- Bottom plate of a four-wheel robot car of 0.9 kg. Datum: plate centre, nose toward −y; mm.
- Tyres 68 x 26, centred at x ±63, y ±44, axles 12.1 above the top face.
- Motor brackets, 14 wide along y, stand on top, held by M3 screws from below at x ±25.1, y ±59.5 and ±68.5. These set the wheels straight: toe 1.5° at most.
- Pillars to the deck above, M3: (±53, −84), (±56, 0), (±56, 84).
- Driver board, M3: (±18.5, −18.5), (±18.5, 26.5). Line sensor board, M3: (±20.3, −108), (±20.3, −83).
- A cable plug of 14.8 x 5.5 passes at (0, −58).
- Load: 2.7 N up under each tyre, with 2.1 N sideways at the floor in a turn; bending may lean a wheel by 1°.
- Dry rooms. 10,000 a year; the maker's moulding presses stop at 120 mm.

The pillar and sensor positions need a plate at least 200 mm long, beyond the presses, so it is laser-cut from acrylic sheet without tooling.

Thickness follows from wheel lean. In a turn a tyre bends the plate by 2.7 N x 37.9 mm + 2.1 N x 20 mm = 144 N mm. Counting only a strip as wide as the bracket, 4 mm leans that wheel 0.75°; 3 mm would give 1.8°. The cable hole takes 11 mm of that 14 mm strip at mid-plate, but the bending spreads round it: at 30° to each side it is 43 mm wide there, and the hole leaves 23 mm of that, more than the 14 mm counted. Stress between the screw holes is about 7 MPa.

Bracket holes are 3.2 mm: 0.2 mm of play over a 9 mm pitch allows 1.3° of toe, where 3.4 mm holes would allow 2.5°. All other M3 holes are 3.4 mm for easy assembly.

The waist is 94 mm, 3 mm clear of the tyres' sides. The ears begin at y ±78.5, 2.7 mm from the tread at this height. A 10 mm tab reaches out between the tyres for each middle pillar. Inside corners have a 2 mm radius, since sharp ones start cracks in acrylic. The cable hole is 20 mm, with a matching one at the tail.

CAD program (FreeCAD, mm):

```python
"""Lower deck."""

import FreeCAD as App
import Part
from FreeCAD import Vector

M3_CLEAR = 3.4
M3_CLOSE = 3.2
AXLE_Y = 44
DECK_T = 4
NOSE_Y, EAR_Y, EAR_X, WAIST_X, TAB_W = 118.5, 78.5, 65.5, 47, 10
TAB_X, TIP_R, CORNER_R = 65, 0.6, 2
STANDOFFS = [(side * x, y) for x, y in ((53, -84), (56, 0), (56, 84)) for side in (1, -1)]
CABLE_HOLE_Y, CABLE_HOLE_D = 58, 20
CORNERS = {"front left": (1, -1), "front right": (-1, -1), "rear left": (1, 1), "rear right": (-1, 1)}
GEARBOX_X = 37
CASE_HALF_W = 9.4
MOUNT_X = 20
BLOCK_T = 5
BLOCK_PITCH = 9
BLOCK_X = GEARBOX_X - CASE_HALF_W - BLOCK_T / 2
BLOCK_SCREWS = [(sx * BLOCK_X, sy * (AXLE_Y + MOUNT_X + k * BLOCK_PITCH / 2)) for sx, sy in CORNERS.values() for k in (1, -1)]
DRIVER_HOLES = [(side * 18.5, y) for y in (-18.5, 26.5) for side in (1, -1)]
LINE_POSTS = [(side * 20.3, y) for y in (-108, -83) for side in (1, -1)]


def rounds(points, d, z0, z1):
    """Round posts or holes, d across, from z0 up to z1."""
    return [Part.makeCylinder(d / 2, z1 - z0, Vector(x, y, z0)) for x, y in points]


def polyline(*points):
    return Part.makePolygon([Vector(x, y, 0) for x, y in points]).Edges


def arc(*points):
    return Part.Arc(*[Vector(x, y, 0) for x, y in points]).toShape()


def deck_outline():
    edges = []
    for s in (1, -1):
        edges += polyline((s * EAR_X, -s * EAR_Y), (s * WAIST_X, -s * EAR_Y), (s * WAIST_X, -s * TAB_W / 2), (s * (TAB_X - TAB_W / 2), -s * TAB_W / 2))
        edges.append(arc((s * (TAB_X - TAB_W / 2), -s * TAB_W / 2), (s * TAB_X, 0), (s * (TAB_X - TAB_W / 2), s * TAB_W / 2)))
        edges += polyline((s * (TAB_X - TAB_W / 2), s * TAB_W / 2), (s * WAIST_X, s * TAB_W / 2), (s * WAIST_X, s * EAR_Y), (s * EAR_X, s * EAR_Y))
        edges.append(arc((s * EAR_X, s * EAR_Y), (0, s * NOSE_Y), (-s * EAR_X, s * EAR_Y)))
    return Part.Face(Part.Wire(edges))


def upright_edges(shape, x):
    """The vertical edges at x on either side of the deck."""
    return [e for e in shape.Edges
            if abs(e.CenterOfMass.z - DECK_T / 2) < 0.01 and abs(abs(e.CenterOfMass.x) - x) < 0.01]


deck = deck_outline().extrude(Vector(0, 0, DECK_T))
deck = deck.makeFillet(CORNER_R, upright_edges(deck, WAIST_X))
deck = deck.makeFillet(TIP_R, upright_edges(deck, EAR_X))

holes = rounds([*STANDOFFS, *DRIVER_HOLES, *LINE_POSTS], M3_CLEAR, 0, DECK_T)
holes += rounds([(0, CABLE_HOLE_Y), (0, -CABLE_HOLE_Y)], CABLE_HOLE_D, 0, DECK_T)
holes += rounds(BLOCK_SCREWS, M3_CLOSE, 0, DECK_T)  # close holes, as these screws set the wheels straight

result = deck.cut(holes)
Part.show(result)
```
